Two survey lights sit on a crosswise tube ahead of an underwater vehicle's carrying handle. Design the piece that joins tube and handle.

The datum is the front face of the handle's foot, at its underside.
- The foot is 24 mm wide. Two M4 threads run crosswise through it, 5 and 26 mm behind the datum and 6 mm above it.
- A 20 mm post stands under the foot, centred 15 mm behind the datum.
- The tube is 16 mm across. Its axis lies 61 mm ahead and 6 mm below. It slides in from the side, and must be locked against sliding and turning.
- Tube and lights weigh 1.5 kg in air; allow three times that for jolts.
- The float's cover lies at least 22 mm below the datum at the tube, and 14 mm below it just ahead of the handle.

It lives in sea water. We need 40 a year.

The load is small: 1.5 × 9.81 × 3 = 44 N, acting 66 mm ahead of the front screw, makes 2.9 N m. What matters is a firm grip on both neighbours.

I mill the arm from 6061, 36 mm wide, with its side outline and bore from one direction and a fork from above. It is hard-anodised against the sea.

The fork is 24.2 mm wide. It slips over the handle's foot, clears the post, and leaves two cheeks of 5.9 mm. Four M4 screws, two a side, have their heads partly sunk. The fork's end stands 4 mm ahead of the handle, so its 4.5 mm cutter radii don't foul the foot's corners.

A 16.25 mm bore lets the tube slide in. Two M5 set screws from the front, 20 mm apart, lock it. They have 5.9 mm of wall to grip in.

The underside drops toward the tube to leave metal round the bore, yet stays almost 3 mm clear of the float.

CAD program (FreeCAD, mm):

```python
"""Boom arm, where it sits on the vehicle: y points aft and z up, and the brief's datum lies at y = -135, z = 465."""

import math

import FreeCAD as App
import Part
from FreeCAD import Vector

CLEARANCE = {2: 2.4, 2.5: 2.9, 3: 3.4, 4: 4.5, 5: 5.5, 6: 6.6, 8: 9}
COUNTERBORE = {2.5: 4.9, 3: 6.2, 4: 7.8, 5: 9.5, 6: 11}
SIDES = (1, -1)
HANDLE_Z = 465
HANDLE_W = 24
HANDLE_TOP = 498
HANDLE_UNDER = 484
HANDLE_SIDE = [(-135, HANDLE_Z), (-135, 480, 10), (-60, HANDLE_TOP, 150), (75, HANDLE_TOP, 80), (115, 488, 12), (115, HANDLE_Z), (85, HANDLE_Z),
               (83, 481, 7), (60, HANDLE_UNDER, 60), (-55, HANDLE_UNDER, 100), (-101, 475, 7), (-103, HANDLE_Z)]
ARM_W, ARM_SCREWS = 36, [(-130, 471), (-109, 471)]
ARM_SIDE = [(-210, 447, 7), (-185, 447, 20), (-140, 459, 20), (-98, 461, 4), (-98, 479, 4), (-140, 479, 60), (-210, 471, 7)]
BOOM_D = 16
UPPER_BOOM = (-196, 459)
BOOM_SEAT_D = BOOM_D + 0.25  # drawn and anodised tube slides through it
CLAMP_W = 28
FORE = Vector(0, -1, 0)


def outline(points, x):
    """A face at the given x, through corners (y, z, radius)."""
    corners = [Vector(x, y, z) for y, z, radius in points]
    arcs = []
    for i, corner in enumerate(corners):
        radius = points[i][2]
        back = (corners[i - 1] - corner).normalize()
        ahead = (corners[(i + 1) % len(corners)] - corner).normalize()
        half = back.getAngle(ahead) / 2
        reach = radius / math.tan(half)
        middle = (back + ahead).normalize() * (radius / math.sin(half) - radius)
        arcs.append((corner + back * reach, corner + middle, corner + ahead * reach))
    edges = []
    for i, (start, middle, end) in enumerate(arcs):
        edges.append(Part.LineSegment(arcs[i - 1][2], start).toShape())
        edges.append(Part.Arc(start, middle, end).toShape())
    return Part.Face(Part.Wire(edges))


def bore(places, diameter, depth):
    """Plain holes, down from each place: a point and the direction that is up there."""
    return [Part.makeCylinder(diameter / 2, depth, origin, up * -1) for origin, up in places]


def screw_hole(places, size, depth, sunk=0):
    """Clearance holes down from the faces that the heads bear on, with counterbores that rise from there."""
    holes = bore(places, CLEARANCE[size], depth)
    if sunk:
        holes += bore([(origin + up * sunk, up) for origin, up in places], COUNTERBORE[size], sunk)
    return holes


ARM_SET_SCREWS = [(Vector(s * 10, UPPER_BOOM[0] - CLAMP_W / 2, UPPER_BOOM[1]), FORE) for s in SIDES]

arm = outline(ARM_SIDE, -ARM_W / 2).extrude(Vector(ARM_W, 0, 0))

# the fork round the handle's foot
fork_w = HANDLE_W + 0.2
fork = Part.makeBox(fork_w, 80, 60, Vector(-fork_w / 2, HANDLE_SIDE[0][0] - 4, HANDLE_TOP - 60))
fork = fork.makeFillet(4.5, [e for e in fork.Edges if e.BoundBox.ZLength > 59])
arm = arm.cut(fork)

holes = bore([(Vector(ARM_W / 2, *UPPER_BOOM), Vector(1, 0, 0))], BOOM_SEAT_D, ARM_W)
holes += bore(ARM_SET_SCREWS, 5, CLAMP_W / 2)  # M5
holes += screw_hole([(Vector(s * (HANDLE_W / 2 + 4), y, z), Vector(s, 0, 0)) for s in SIDES for y, z in ARM_SCREWS], 4, 5, sunk=3)
for hole in holes:
    arm = arm.cut(hole)

result = arm.removeSplitter()
Part.show(result)
```
